- Closes the top of a two-blade folding propeller hub that spins at up to 2600 rpm.
- Below it stand two posts, 21.9 mm in diameter and 88 mm apart, rising from a solid bar. Each has an M8 thread, 16 mm deep, in its flat top.
- A blade turns on each post. Above the blade lie a 38 mm washer and a disc spring, 34.6 mm outside, which pushes up with 110 N. The plate must hold the spring down and keep the blades on.
- Each blade pulls its post outward with 6.4 kN at full speed.
- The plate comes off when blades are changed in the field.
- Rain and dust; 400 a year.

The blades pull the two posts apart, so one plate across both does more than two separate caps: it ties their tops together and closes the hub to a frame. Screwed down hard on the posts, it leaves the spring, not the screws, to set the blade's friction.

It is a slot shape, 128 x 40 mm and 6 mm thick, milled from 7075 plate. The 40 mm width covers the spring and the washer. Each M8 screw has a 9 mm hole and a 15 mm recess, 3 mm deep, which sinks part of the head and leaves 3 mm under it.

The weakest section is through a screw: (40 - 15) x 3 + (40 - 9) x 3 = 168 mm². Even if the plate took a blade's whole pull, it would see 6400 / 168 = 38 MPa, far below what 7075 stands. The shape is the same both ways round, which keeps it balanced and lets either end go on either post.

CAD program (CadQuery, mm):

```python
"""Hub plate."""

import cadquery as cq

CLEAR = {3: 3.4, 4: 4.5, 5: 5.5, 6: 6.6, 8: 9, 10: 11}
CBORE = {5: (9.5, 5), 6: (11, 6.5), 8: (15, 3)}  # diameter, depth
BLADE_PIVOT = 44
HUB_PLATE_R = 20
HUB_PLATE_T = 6
PIVOT_M = 8

PIVOTS = [(0, BLADE_PIVOT), (0, -BLADE_PIVOT)]


def make_hub_plate():
    """It is screwed down hard on both posts, and closes the hub to a frame."""
    return (
        cq.Workplane("XY")
        .slot2D(2 * BLADE_PIVOT + 2 * HUB_PLATE_R, 2 * HUB_PLATE_R, 90)
        .extrude(HUB_PLATE_T)
        .faces(">Z")
        .workplane(origin=(0, 0, HUB_PLATE_T))
        .pushPoints(PIVOTS)
        .cboreHole(CLEAR[PIVOT_M], *CBORE[PIVOT_M])
    )


result = make_hub_plate()
```
